Holds a 2.5 kg battery down on the floor of a buoy's hull. The buoy may be laid on its side or upside down in a van.

Datum: the floor's upper face, on the hull's axis.
- The battery is 181 mm long (x), 167 wide and 77 high. It stands in a well 6 mm deep that locates it sideways, so its top is 71 above the floor.
- A foam pad 30 wide, 3 thick and 170 long lies between battery and strap, and should be squeezed by 1 mm.
- M5 threads in the floor at x = 109 and -109, y = 0.
- Pillars on the same line begin at x = 120 and -120. A deck lies 90 above the floor.
- The air may be damp. 40 a year.
- The battery must lift out upward once the screws are removed.

The well takes the sideways loads, so the strap only has to hold down. One strip of 316, 30 mm wide and 1.5 thick, is laser-cut and bent four times into a hat.

Its underside stands 73 mm above the floor: 71 for the battery, plus the 3 mm pad less 1 mm of squeeze. The legs are 187 apart inside, which leaves 3 mm at each end of the battery for its tolerance and the bends'. The feet end at x = 118, 2 mm short of the pillars, and have 5.5 mm holes at 109. The inner bend radius is 2 mm, so the screw heads land on flat metal.

Upside down, 25 N spread over the span gives at most 25 · 187 / 8 = 584 N mm. On 11.25 mm³ that is 52 MPa, so jolts of nearly four times the weight stay below the yield of 205.

CAD program (CadQuery, mm):

```python
"""Battery strap."""

from math import hypot
import cadquery as cq

KEEL = -132
FLOOR_T = 12
WELL_FLOOR = 6
FLOOR_TOP = KEEL + FLOOR_T
SOLE = KEEL + WELL_FLOOR
CLEAR = {2: 2.4, 3: 3.4, 4: 4.5, 5: 5.5, 6: 6.6}  # ISO 273 medium
BATTERY = (181, 167, 77)  # 20 Ah block, lying on its side
STRAP_T, STRAP_W, STRAP_R = 1.5, 30, 2
STRAP_LEG = 93.5
PAD_T = 3
PAD_SQUEEZE = 1
STRAP_RISE = SOLE + BATTERY[2] + PAD_T - PAD_SQUEEZE - FLOOR_TOP
STRAP_END = 118
STRAP_SCREW = 109

rise = STRAP_RISE + STRAP_T
half = [(STRAP_END, 0), (STRAP_END, STRAP_T), (STRAP_LEG + STRAP_T, STRAP_T), (STRAP_LEG + STRAP_T, rise)]
under = [(STRAP_LEG, rise - STRAP_T), (STRAP_LEG, 0)]
section = [*half, *[(-x, z) for x, z in half[::-1]], *[(-x, z) for x, z in under[::-1]], *under]

part = cq.Workplane("XZ").polyline(section).close().extrude(STRAP_W / 2, both=True)
for x, z, r in (
    (STRAP_LEG, rise - STRAP_T, STRAP_R),
    (STRAP_LEG + STRAP_T, STRAP_T, STRAP_R),
    (STRAP_LEG, 0, STRAP_R + STRAP_T),
    (STRAP_LEG + STRAP_T, rise, STRAP_R + STRAP_T),
):
    part = (
        part.edges("|Y")
        .filter(lambda e: hypot(abs(e.Center().x) - x, e.Center().z - z) < 0.01)
        .fillet(r)
    )

screws = (
    cq.Workplane("XY")
    .pushPoints([(-STRAP_SCREW, 0), (STRAP_SCREW, 0)])
    .circle(CLEAR[5] / 2)
    .extrude(STRAP_T, both=True)
)

result = part.cut(screws)
```
